Two of these locate a robot's cast base on its steel pedestal, so that a replaced robot comes back to the same place; each surrounds an M16 foot bolt, and the two bolts are 410 mm apart. From the joint between the two parts, the pedestal has a 25.00 mm bore 6 mm deep below and the base a 25.06 mm bore 7 mm deep above, both round the bolt's axis. The robot's swing can push sideways with 1,300 N·m, which is 3.2 kN on each if the bolts should slip, and 3,000 are needed a year.

The sleeve should stay in the pedestal when the robot is lifted off. Its outside is therefore ground to 25.03 mm: a press of 0.03 mm in the lower bore and 0.03 mm of play in the upper one. As both sleeves are round, that play is also the most by which the spacing of the bores may differ between base and pedestal. As drawn, that is too little: at 410 ± 0.05 mm some bases would not go down over both sleeves, and a base 7 K colder than the pedestal is 0.03 mm short however well both are bored. One of the base's two bores must therefore become a slot that points at the other sleeve, 25.06 mm wide, 26 mm long and 7 mm deep. The round bore then places the base, the slot only keeps it from turning, and 410 ± 0.1 mm is close enough in both parts.

It is 12 mm long, half in each part. The upper bore is 7 mm deep, so the base always lands on its own face and never on the sleeve. The 17 mm bore clears the bolt by 0.5 mm all round and leaves a 4 mm wall.

If the bolts slip, 3.2 kN on 25 × 6 mm is 21 MPa, which cast iron and mild steel take without marking. In the slot the sleeve bears only on a narrow strip of the flat side, which a slip may mark. C45, turned, ground and blackened, is ample. Chamfers of 0.5 mm at both ends help the press and guide a base that hangs from a crane.

The model, in FreeCAD:

```python
"""Guide sleeve."""

import FreeCAD as App
import Part
from FreeCAD import Vector

LEAD_IN = 0.5
SLEEVE_FIT = 0.03
GUIDE_SLEEVE = (17, 25, 12)

bore, diameter, length = GUIDE_SLEEVE
base = Vector(0, 0, -length / 2)

sleeve = Part.makeCylinder((diameter + SLEEVE_FIT) / 2, length, base)
sleeve = sleeve.cut(Part.makeCylinder(bore / 2, length, base))

rims = [e for e in sleeve.Edges if isinstance(e.Curve, Part.Circle)]
result = sleeve.makeChamfer(LEAD_IN, rims)
Part.show(result)
```
